The cover closes the greased end of a planetary gearbox inside a tube of 76 mm bore, and carries the output shaft's middle bearing. Measure from the ring gear's end face, positive away from the gears.

- Ring gear: 70 mm bore, 13 mm deep, with three radial M3 screws at −5, at 60, 180 and 300°.
- Mounting: two radial M4 screws come through the tube at +6, at 60 and 180°.
- Bearing: 12 x 28 x 8, between +11.5 and +19.5. It locates the shaft endwise and sees about 420 N radially.
- Turning inside: a disc 52 mm across up to −9, pin heads 49 mm across up to −8, and a 20 mm hub up to +10.5.
- Beyond: a rotating disc at +24, with an 18 mm nose that reaches back to +20.6.

The ring's reaction reaches 52 N m in a hard stop, and this part may have to pass it from the M3 to the M4 screws. 200 a year.

Everything here lies on one axis, so the cover is turned from 6061-T6, then drilled in a jig.

A spigot of 69.92 mm centres it in the ring, and a land of 75.94 mm slides in the tube. Its 62 mm bore clears the pin heads and leaves 4 mm of wall for the M3 threads and 7 mm for the M4. In a hard stop each M3 screw carries 52 / (3 x 0.035) = 495 N, about 42 MPa on its thread length; the M4 screws carry 684 N each, about 24 MPa.

A boss 34 mm across holds the bearing. The bearing stops on a 2 mm lip on the gear side and is kept by an internal circlip on the other, so it can locate the shaft both ways. The lip's 24 mm bore clears the hub by 2 mm all round. The boss ends at +23, 1 mm short of the rotating disc.

CAD program (CadQuery, mm):

```python
"""Gear cover. Its z runs toward the gears, and the ring gear's end face lies at z = -34."""

import cadquery as cq
from math import cos, hypot, radians, sin

SCREW_ANGLES = (60, 180, 300)
SADDLE_ANGLES = (60, 180)
TUBE_BORE = 76
SLIDE = 0.06
CORE_D = TUBE_BORE - SLIDE  # all that slides into the tube
SADDLE_Z = 40
HUB_Z = -44.5
SPIGOT_D = 70
SPIGOT_PLAY = 0.08
RING_FROM = -34
RING_SCREW_IN = 5
HOUSING_END = 46
SPOOL_BEARING = (12, 28, 8)
CLIP_T = 1
MIDDLE_Z = HUB_Z - CLIP_T - SPOOL_BEARING[2]
BORE_CLIP_D = 29.4
BORE_CLIP_GROOVE = 1.3
COVER_FLOOR, COVER_MOUTH, COVER_BOSS, COVER_FROM, BORE_CLIP_Z = -43.5, -25.5, 34, -57, (MIDDLE_Z - BORE_CLIP_GROOVE, MIDDLE_Z)
COVER_OUTSIDE = ((COVER_BOSS, COVER_FROM, 0.5), (COVER_BOSS, -HOUSING_END), (CORE_D, -HOUSING_END, 0.5), (CORE_D, RING_FROM, 0.3), (SPIGOT_D - SPIGOT_PLAY, RING_FROM), (SPIGOT_D - SPIGOT_PLAY, COVER_MOUTH, 0.5))
COVER_INSIDE = ((SPOOL_BEARING[1], COVER_FROM, 0.4), (SPOOL_BEARING[1], BORE_CLIP_Z[0]), (BORE_CLIP_D, BORE_CLIP_Z[0]), (BORE_CLIP_D, MIDDLE_Z), (SPOOL_BEARING[1], MIDDLE_Z), (SPOOL_BEARING[1], MIDDLE_Z + SPOOL_BEARING[2]),
                (24, MIDDLE_Z + SPOOL_BEARING[2]), (24, COVER_FLOOR), (62, COVER_FLOOR), (62, COVER_MOUTH, 0.3))


def chamfered(contour):
    """A contour's points, with its chamfers; the first and the last corner meet the end faces."""
    points = []
    for k, (d, z, *size) in enumerate(contour):
        if not size:
            points.append((d, z))
            continue
        for other in (contour[k - 1], contour[(k + 1) % len(contour)]):
            span = hypot((other[0] - d) / 2, other[1] - z)
            points.append((d + (other[0] - d) * size[0] / span, z + (other[1] - z) * size[0] / span))
    return points


def half_section(outside, inside):
    """The sketch that a turned piece is revolved from."""
    points = [(d / 2, z) for d, z in chamfered((*outside, *inside[::-1]))]
    return cq.Workplane("XZ").polyline(points).close()


def radial(angle, r, z):
    """A place on a cylinder, with z pointing outward."""
    x, y = cos(radians(angle)), sin(radians(angle))
    return cq.Workplane(cq.Plane(origin=(r * x, r * y, z), xDir=(0, 0, -1), normal=(x, y, 0)))


cover = half_section(COVER_OUTSIDE, COVER_INSIDE).revolve(360, (0, 0), (0, 1))
for angle in SCREW_ANGLES:
    cover = cover.cut(radial(angle, SPIGOT_D / 2, RING_FROM + RING_SCREW_IN).circle(3 / 2).extrude(-6))
for angle in SADDLE_ANGLES:
    cover = cover.cut(radial(angle, TUBE_BORE / 2, -SADDLE_Z).circle(4 / 2).extrude(-9))

result = cover
```
